- Joins a gear motor's shaft to a drive wheel on a small indoor robot, and sets how far out the wheel sits.
- Datum: the gearbox's face; distances run outward along the shaft.
- Shaft: 6 mm, ends at 21 mm, with a flat 2.5 mm from its axis over the last 12 mm.
- Wheel: a hexagon socket from 19 to 29 mm, 12.3 mm across flats at its mouth and 12.1 at its floor. Its floor must seat at 29 mm; the floor is 2.5 mm thick, with a 4.5 mm hole on the axis.
- The robot's side wall reaches out to 9.2 mm and must not be touched.
- Loads: 1.0 N m peak, both ways; 22 N of weight at 23.5 mm.
- The wheel comes off for repair; this part may stay on the shaft.
- 4,000 a year.

The wheel socket asks for a hexagon, so I start from 12 mm hexagon brass bar and turn the rest. The flats need no milling, and brass cuts and taps easily.

The part is 19 mm long, from 10 to 29 mm. That leaves 0.8 mm to the side wall. A 6 mm bore, 11 mm deep, ends in a flat floor that seats on the shaft's end. So the bore's depth places the wheel, and nobody has to measure at assembly.

An M3 set screw, 5 mm from the inner end, comes through a flat of the hexagon and bears on the shaft's flat. It has 3 mm of wall for its thread. Its hold at 1.0 N m should be tested.

The outer 8 mm are threaded M4. An M4 x 8 screw through the wheel's floor engages 5.5 mm and stops short of the shaft. Both ends are chamfered, which leads the hexagon into its socket.

The part in FreeCAD (millimetres):

```python
"""Coupling. z runs outward from its inner end, which lies 10 mm from the gearbox's face.

MOTOR_Y (the gearbox's face) and TYRE_Y (the tyre's inner face) are measured from the robot's middle.
"""

import math

import FreeCAD as App
import Part
from FreeCAD import Vector

TYRE_Y = 85
HUB_WEB = 18  # from the tyre's inner face
HEX_AF, COUPLING_L, GRUB_AT = 12, 19, 5  # 12 mm wheel hexagon
MOTOR_Y = 74
SHAFT_D = 6
SHAFT_L = 21
COUPLING_BORE = MOTOR_Y + SHAFT_L - (TYRE_Y + HUB_WEB - COUPLING_L)  # its flat floor seats on the shaft's end and so places the wheel

corner_r = HEX_AF / 2 / math.cos(math.radians(30))
corners = [Vector(corner_r * math.cos(math.radians(60 * i)), corner_r * math.sin(math.radians(60 * i)), 0)
           for i in range(6)]
hexagon = Part.Face(Part.makePolygon(corners + corners[:1])).extrude(Vector(0, 0, COUPLING_L))

points = [Vector(x, 0, z) for x, z in (
    (SHAFT_D / 2 + 0.4, 0), (5.8, 0), (7.3, 1.5), (7.3, COUPLING_L - 1.5), (5.8, COUPLING_L), (2, COUPLING_L),
    (2, COUPLING_BORE), (SHAFT_D / 2, COUPLING_BORE), (SHAFT_D / 2, 0.4))]
profile = Part.Face(Part.makePolygon(points + points[:1]))
turned = profile.revolve(Vector(0, 0, 0), Vector(0, 0, 1), 360)

grub = Part.makeCylinder(1.5, HEX_AF, Vector(0, 0, GRUB_AT), Vector(0, -1, 0))

coupling = hexagon.common(turned).cut(grub).removeSplitter()

result = coupling
Part.show(result)
```
